When a robot joint loses power, a bolt catches a steel star on the motor's rotor. The star must then slip, so that the gear isn't shocked. This hub sits on the rotor shaft, centres the star and gives it a face to slip on.

Measured from the shaft collar's face, toward the rear bearing:
- Shaft journal: 20.01 mm; the shaft is steel, with a bore of 16.5 mm.
- A wave spring, 24.6 mm inside and 30 mm outside, lies on the collar. It gives 170 N when squeezed to 2.5 mm.
- The star follows: 2 mm thick, bore 24.5 mm.
- The bearing's inner ring, 23.8 mm outside, rests against the hub at 6.5 mm. Its outer ring must stay free.
- Slip torque: about 0.8 N m, repeatable, without seizing.
- The hub itself must not turn on the shaft.
- Speed up to 3,000 rpm; dry. 400 a year.

The slip face decides the material: brass against steel slides dry without seizing, and C360 turns fast. The star rubs on two faces, flange and spring, at a mean radius of 13.7 mm. With friction of 0.17, 170 × 2 × 0.0137 × 0.17 = 0.8 N m, but that is a value for oiled metal. Dry, handbooks give about 0.35 for brass on steel and 0.5 for steel on steel, which rubs at the spring: 170 × 0.0137 × (0.35 + 0.5) = 2.0 N m. So with this spring the star slips at two and a half times the torque it should, and the gear is shocked. A spring that gives about 70 N at 2.5 mm brings it to 0.8 N m, and the hub stays as it is. Before that spring is ordered, the friction still has to be tested, and the steel pair for seizing.

The hub is pressed on until it meets the collar, so its own length sets the spring. The flange's face lies at 4.5 mm: 2.5 for the spring and 2 for the star. The flange is 31 mm across and 1.2 mm thick, and covers the spring's full width.

The sleeve under spring and star is 24.2 mm, 0.3 mm smaller than the star's bore. The hub's bore is 19.98 mm, so it grips the journal by 0.03 mm, which is 0.0015 of its size. The hollow shaft gives way by nearly a third of that, so the brass stretches by about 0.001, which is 100 N/mm².

Behind the flange a shoulder of 22.4 mm meets the bearing at 6.5 mm. It is smaller than the inner ring, so nothing else is touched.

CAD program (build123d, mm):

```python
"""Brake hub large. The shaft collar's face lies at z = 49.5, and z runs toward the rear bearing."""

from types import SimpleNamespace
from build123d import *

BALL_GRIP = 0.005
HUB_GRIP = 0.015
BRAKE_BODY = 17
BRAKE_KNOB = 22
MOTOR_FROM = 17.5
BOARD_THICK = 1.6
STAR_THICK = 2
WAVE_FITTED = 2.5
HUB_WALL = 2.1


def drive_size(**sizes):
    """A drive's sizes (radii, unless named otherwise), with the levels that follow from them. Bolt circles are (radius, count, thread, length, first angle)."""
    d = SimpleNamespace(**sizes)
    d.floor = MOTOR_FROM + 1 + d.ball[2]
    d.stator_from = d.floor + 1.5
    d.stator_to = d.stator_from + d.stator_length
    d.collar_from = d.stator_to - 4
    d.star_from = d.stator_to + 1
    d.collar_to = d.star_from - WAVE_FITTED
    d.top = d.star_from + STAR_THICK + 2.5
    d.hub_to = d.top + d.ball[2] + 0.5
    d.board = d.hub_to + 5.5
    d.face = d.board + BOARD_THICK
    d.tube_to = d.board + 9
    d.unlock = d.top + 3 + (BRAKE_BODY + BRAKE_KNOB) / 2
    d.lead = (d.stator + d.rim) / 2
    d.cover_bolts = (d.lead, 3, 2.5, 8, 30)
    return d


LARGE = drive_size(name="large", gear=20, ratio=120, rated=87, peak=113, speed=150, tube=7.5, tube_wall=1, roller=(30, 38), spline=35, flex=25.4, boss=16,
                   waist=9.7, seal=21, far=20, end=-54,
                   stator=34, stator_length=24, rotor=16.5, housing=36.5, rim=38.5, flange=45.5, ball=(10, 16, 7), ball_name="6804", ball_ring=11.9, brake=26,
                   clamp=45, sunk=0, spring=(12.3, 15, 0.7), tube_seal=10.5,
                   flex_bolts=(12, 8, 4, 14, 0), far_bolts=(15.5, 8, 4, 10, 22.5), spline_bolts=(31, 12, 3, 12, 0), clamp_bolts=(42.2, 6, 3, 20, 0),
                   motor_bolts=(42, 4, 3, 8, 45))


def lathe(points):
    """Revolves a (radius, z) outline in the part being built."""
    revolve(Face(Wire.make_polygon([(r, 0, z) for r, z in points])), Axis.Z)


def brake_hub_outline(d):
    """Pressed on up to the collar, it sets the spring's length; the star is squeezed against its flange, and the bearing follows its shoulder."""
    bore, ride, flange, end = d.ball[0] + BALL_GRIP - HUB_GRIP, d.ball[0] + HUB_WALL, d.star_from + STAR_THICK, d.top - 0.5
    return [(bore + 0.4, d.collar_to), (ride - 0.3, d.collar_to), (ride, d.collar_to + 0.3), (ride, flange), (d.spring[1] + 0.5, flange),
            (d.spring[1] + 0.5, flange + 1.2), (d.ball[0] + 1.2, flange + 1.2), (d.ball[0] + 1.2, end), (bore, end), (bore, d.collar_to + 0.4)]


d = LARGE

with BuildPart() as hub:
    lathe(brake_hub_outline(d))

result = hub.part
```
